- Forms the end of a driverless pallet truck's right fork, leads it into pallets and houses a safety scanner.
- Datum: x from the end of the wheel housing toward the tip, y from the truck's centreline, heights from the floor.
- Wheel housing: a 6 mm steel channel, y 115 to 280, heights 8 to 86, its roof open 58 mm either side of y 190. Bars line its legs.
- The last roller reaches x 57 as the fork rises, within 32.5 mm of y 190; the plates that carry it reach x 33.5, within 41.5 mm.
- Scanner: 82 x 82 mm, centred on x 124, y 193, put in from above under a 4 mm cover. It looks out between heights 31 and 48, ahead and to both sides.
- Its lead arrives in a duct along the inner side at y 105 to 115, with its M12 plug, 15 mm across, fitted. A 3 mm cover, y 105 to 108, closes the tip's inner side from x 0 to 86.
- Pallet opening: y 72.5 to 300, 100 mm high; the pallet ends at x 195.
- Loads: 1.2 kN of pallet on top; a 3.5 kN push if it hits a block.
- 150 a year.

A pocket, a slot round the nose, a ramp and a recess in one small block would make an awkward weldment of many plates. At 150 a year I have it investment cast, in steel that can be welded to the housing.

It runs to x 195, the pallet's end. The nose narrows from 172 to 109 mm in plan, and the underside rises from 8 to 27 mm over the last 59 mm, so the tip finds the opening and rides over small steps. Above the scanner's slot the nose wall is 14 mm thick, for knocks.

At the back a recess 59 mm deep leaves the roller 2 mm. A 13 mm wall separates it from the scanner's pocket, whose floor is 8 mm thick. The 17 mm slot starts at x 111, just behind the scanner's centre, so the scanner also sees to both sides.

A cable way opens on the inner side, where the lead is laid in from outside. If it were only y 124 deep throughout, it would meet the pocket in a gap 11 mm wide, 4 mm too narrow for the plug. So between x 64 and its end at x 84 it is deepened to y 140, which still leaves 15 mm of steel to the recess. At 60 degrees to the fork 18 mm is then clear, and the plug goes in at that slant. Threads for three M5 cover screws and four M4 side screws are tapped afterwards.

The model, in CadQuery:

```python
"""Right fork tip. Here x runs from the truck's steering axis: the end of the wheel housing, the brief's x 0, lies at x 1514."""

import math
import cadquery as cq

TIP_X = 1709
ROLLER_Y = 190
FORK_Z = 86
FORK_W = 165
FORK_Y = 280
FORK_INNER = FORK_Y - FORK_W
HOUSING_X = (1283, 1514)
HOUSING_LOW = 8
WINDOW_HALF = 58
DUCT_SIZE = (10, 36, 3)  # a channel that is open toward the fork, so that the scanner's lead is laid in with its plugs on
TIP_SIDE_T = 3
TIP_INNER = FORK_INNER - DUCT_SIZE[0] + TIP_SIDE_T
TIP_NOSE = [(1605, TIP_INNER, 30), (TIP_X, 138, 25), (TIP_X, 247, 25), (1590, FORK_Y, 30)]
TIP_RECESS, TIP_RAMP, TIP_SLOT, TIP_FLOOR, TIP_ROUND = (1573, 36), (1650, 27), (1625, 31, 48), 8, 4
TIP_POCKET = [(1586, 122, 5), (1603, 122, 20), (1682, 144, 6), (1682, 174, 6), (1695, 184, 6), (1695, 237, 14), (1598, 263, 5), (1596, 248, 5), (1586, 246, 4)]
TIP_COVER, TIP_COVER_T = [(1552, 116, 5), (1606, 116, 20), (1700, 143, 18), (1700, 242, 18), (1600, 270, 20), (1578, 270, 5), (1578, 150, 8), (1552, 140, 5)], 4
TIP_COVER_SCREWS = [(1563, 127), (1689, 167), (1588, 257)]
TIP_SIDE_XS, TIP_SIDE_ZS, TIP_CABLE_WAY = (1537, 1579), (27, 62), (1598, 37, 54)
TIP_PLUG_WAY = (1578, 140)  # from this x on the cable way reaches this y, so that the lead's plug enters the pocket at a slant


def outline(points, z):
    """A closed wire at height z through corners (x, y) or (x, y, radius)."""
    spots = [cq.Vector(*p[:2]) for p in points]
    corners = []
    for k, p in enumerate(spots):
        r = points[k][2] if len(points[k]) > 2 else 0
        if r:
            back, on = (spots[k - 1] - p).normalized(), (spots[(k + 1) % len(spots)] - p).normalized()
            half = back.getAngle(on) / 2
            reach = r / math.tan(half)
            corners.append((p + back * reach, p + (back + on).normalized() * (r / math.sin(half) - r), p + on * reach))
        else:
            corners.append((p,))
    wire = cq.Workplane("XY", origin=(0, 0, z)).moveTo(corners[0][-1].x, corners[0][-1].y)
    for corner in corners[1:] + corners[:1]:
        wire = wire.lineTo(corner[0].x, corner[0].y)
        if len(corner) == 3:
            wire = wire.threePointArc(corner[1], corner[2])
    return wire.close()


def tip_ramp():
    """The wedge below the nose."""
    ramp_x, ramp_z = TIP_RAMP
    return (
        cq.Workplane("XZ")
        .polyline([(ramp_x, HOUSING_LOW), (TIP_X, HOUSING_LOW), (TIP_X, ramp_z)])
        .close()
        .extrude(-FORK_Y)
    )


def tip_block():
    """The fork tip's outer body."""
    back, (recess_x, recess_half) = HOUSING_X[1], TIP_RECESS
    plan = [(back, TIP_INNER), *TIP_NOSE, (back, FORK_Y), (back, ROLLER_Y + WINDOW_HALF), (recess_x, ROLLER_Y + recess_half, 4), (recess_x, ROLLER_Y - recess_half, 4), (back, ROLLER_Y - WINDOW_HALF)]
    return (
        outline(plan, HOUSING_LOW)
        .extrude(FORK_Z - HOUSING_LOW)
        .faces(">Z")
        .edges()
        .filter(lambda e: e.Center().x > recess_x + 5 or not TIP_INNER + 1 < e.Center().y < FORK_Y - 1)
        .fillet(TIP_ROUND)
        .cut(tip_ramp())
    )


def tip_room():
    """The scanner's pocket and the seat of its cover."""
    seat = outline(TIP_COVER, FORK_Z - TIP_COVER_T).offset2D(0.5).extrude(20)
    return (
        outline(TIP_POCKET, HOUSING_LOW + TIP_FLOOR)
        .extrude(FORK_Z - HOUSING_LOW)
        .cut(tip_ramp().translate((0, 0, TIP_FLOOR)))
        .union(seat)
    )


def tip_slot():
    """The slot that the scanner looks through."""
    start, low, high = TIP_SLOT
    return (
        cq.Workplane("XZ", origin=(start + 100, 0, (low + high) / 2))
        .slot2D(200, high - low)
        .extrude(-(FORK_Y + 100))
    )


def tip_cable_way(start, depth):
    end, low, high = TIP_CABLE_WAY
    return (
        cq.Workplane("XY", origin=(start, 0, low))
        .box(end - start, depth, high - low, centered=False)
        .edges("|Y")
        .fillet(3)
    )


def make_right_fork_tip():
    cover_holes = cq.Workplane("XY", origin=(0, 0, FORK_Z)).pushPoints(TIP_COVER_SCREWS).circle(5 / 2).extrude(-20)
    side_holes = (
        cq.Workplane("XZ", origin=(0, TIP_INNER - TIP_SIDE_T, 0))
        .pushPoints([(x, z) for x in TIP_SIDE_XS for z in TIP_SIDE_ZS])
        .circle(4 / 2)
        .extrude(-14)
    )
    return (
        tip_block()
        .cut(tip_room())
        .cut(tip_slot())
        .cut(tip_cable_way(HOUSING_X[1] - 10, TIP_POCKET[0][1] + 2))
        .cut(tip_cable_way(*TIP_PLUG_WAY))
        .cut(cover_holes)
        .cut(side_holes)
    )


result = make_right_fork_tip()
```
